- Takes oil along the back of a rock breaker's boom to the cylinder that moves its stick. One runs on each side, 50 from the boom's centre plane.
- Datum: the boom's foot pin, x toward its tip pin.
- Rear end: at (176, 366), facing backward and 10.6° up from the x line.
- Front end: at (791, 738), facing forward and 52° up.
- Both ends take 15L cutting-ring unions to ISO 8434-1, with hoses beyond.
- Clamps hold it at (299, 400) and (447, 534).
- The boom's top is 24 below the clamp line. It is straight there, then curves at 450 radius about (795, 210).
- Other tubes run parallel, 24 and 98 from the centre plane.
- Pressure 21 MPa, pulsing; outdoors, with falling stones.
- 80 a year.

Both ends and both clamps lie in one plane, so every bend does too. The same tube then fits either side of the boom.

The 15L unions call for a 15 mm tube. I take seamless mild steel with a 2 mm wall: at 21 MPa the hoop stress is 21 × 15 / (2 × 2) = 79 MPa. Steel stands up to stones better than hose would on this exposed back.

It is bent cold, then flushed and capped, and painted against rust, with its ends masked for the cutting rings. From the rear there is a 53° bend, 288 of straight through the clamps, a long 30° curve of 474 radius that keeps the tube's axis 24 off the boom's top, and so leaves a gap of 16.5, and a 40° bend that lifts the front end clear. The two tight bends have a radius of 45, three times the diameter, so one bending die makes both. Each end keeps 50 of straight for its union. About 750 of tube goes into one.

The model, in FreeCAD:

```python
"""Stick tube. The origin is its rear end, not the foot pin; x runs into the tube along its first straight, 10.6 degrees below the brief's x."""

import FreeCAD as App
import Part
from FreeCAD import Vector
from math import asin, atan2, cos, degrees, dist, radians, sin, tan

BOOM_ANGLE = 10.6
BOOM_FOOT = (0, 0, 72)
BOOM_KNEE = (795, 210, 450)
DN12_TUBE, DN12_WALL = 15, 2
TUBE_RISE, TUBE_BEND, TUBE_TAIL = 24, 45, 50
TUBE_ROOT = 420  # up the boom's back


def step(point, heading, ahead, left=0):
    c, s = cos(radians(heading)), sin(radians(heading))
    return (point[0] + ahead * c - left * s, point[1] + ahead * s + left * c)


def bearing(a, b):
    return degrees(atan2(b[1] - a[1], b[0] - a[0]))


def straight(a, b):
    """The tangent between two of a run's arcs: (start, end, heading)."""
    heading = bearing(a, b) - degrees(asin((b[2] - a[2]) / dist(a[:2], b[:2])))
    return step(a, heading, 0, -a[2]), step(b, heading, 0, -b[2]), heading


def route(moves):
    """Follows a tube bender's moves from the origin along +x, first bending toward +y. Gives the edges."""
    here, edges = App.Placement(), []
    for word, amount, *radius in moves:
        if word == "FEED":
            end = here * App.Placement(Vector(amount, 0, 0), App.Rotation())
            edges.append(Part.LineSegment(here.Base, end.Base).toShape())
            here = end
        elif word == "TURN":
            here = here * App.Placement(Vector(), App.Rotation(Vector(1, 0, 0), amount))
        else:
            centre = Vector(0, radius[0], 0)
            middle, end = (here * App.Placement(Vector(), App.Rotation(Vector(0, 0, 1), a), centre) for a in (amount / 2, amount))
            edges.append(Part.Arc(here.Base, middle.Base, end.Base).toShape())
            here = end
    return edges


rear_start, rear_end, rear_heading = straight(BOOM_KNEE, BOOM_FOOT)
REAR_HEADING = rear_heading % 360 - 180
ROOT_BEND = REAR_HEADING + BOOM_ANGLE  # the tubes' rear ends lie level when the boom is parked
ROOT_LEG = TUBE_BEND * tan(radians(ROOT_BEND / 2))
TUBE_KNEE_R = BOOM_KNEE[2] + TUBE_RISE
REAR_RUN = dist(rear_start, rear_end)
moves = [
    ("FEED", TUBE_TAIL),
    ("BEND", ROOT_BEND, TUBE_BEND),
    ("FEED", REAR_RUN - TUBE_ROOT - ROOT_LEG),
    ("TURN", 180),
    ("BEND", 30, TUBE_KNEE_R),
    ("FEED", 40),
    ("TURN", 180),
    ("BEND", 40, TUBE_BEND),
    ("FEED", TUBE_TAIL),
]

path = Part.Wire(route(moves))
outer, inner = (
    path.makePipeShell([Part.Wire(Part.makeCircle(r, Vector(0, 0, 0), Vector(1, 0, 0)))], True, False)
    for r in (DN12_TUBE / 2, DN12_TUBE / 2 - DN12_WALL)
)
tube = outer.cut(inner)

result = tube
Part.show(result)
```
